Two friction hinges carry the lid of a housing with 1.9 mm aluminium walls. The lid's skirt hangs outside the wall, so the hinges must stand off from it. This part fills that space and feeds their load into the thin sheet.

- Wall's outer face to the back of the hinge leaves: 12.7 mm.
- Hinge centres: 150 mm either side of the middle.
- Leaf holes: 4.2 mm, 15 mm either side of each hinge's centre, on a line 17 mm below the pins.
- Room: below the pin line for 38 mm, down to screw heads in the wall, and 580 mm along the wall, between air grilles.
- Load: 4.5 N m of friction from each hinge, and knocks when the open lid meets its stops.
- Outdoors, wet.
- Needed: 200 a year.

Two small blocks would fill the 12.7 mm, but each would pry at a patch of 1.9 mm sheet. One long bar spreads the load, so I saw it from 12.7 mm flat stock, 19 mm wide and 452 long. The stock's thickness is the stand-off, and no face needs milling.

The bar is bonded to the wall and riveted through hinge, bar and wall. All the rivets lie on one line and resist twisting poorly, so the bond takes the hinges' torque: 9000 / (452 x 19² / 6) = 0.33 MPa at its edges, which is low for a structural adhesive.

Four 4.2 mm holes, 135 and 165 mm either side of the middle, match the leaves. The material is 6061-T6. Being aluminium like the wall, it does not set up a corrosion couple with it in the wet.

The part in OpenSCAD (millimetres):

```openscad
// Hinge rail. Flat bar, bonded and riveted on the wall: it sets the hinges out to the lid's skirt.
// The origin is on the wall's outer face, midway between the hinges and 17 below their pins; x points up the wall, z out of it

$fn = 96;

SLAB_T = 12.7;
BOW_Y = [228, 255];
HINGE_Y = 150;
RIVET_Y = 15;
HINGE_BAR_W = 19.05;
RIVET_HOLE = 4.2;
HINGE_RIVETS = [for (i = [-1, 1], j = [-1, 1]) i * HINGE_Y + j * RIVET_Y];
HINGE_BAR_L = 2 * BOW_Y[0] - 4;
eps = 0.01;

module rail() {
    difference() {
        translate([-HINGE_BAR_W / 2, -HINGE_BAR_L / 2, 0])
            cube([HINGE_BAR_W, HINGE_BAR_L, SLAB_T]);
        for (y = HINGE_RIVETS)
            translate([0, y, -eps])
                cylinder(d = RIVET_HOLE, h = SLAB_T + 2 * eps);
    }
}

rail();
```
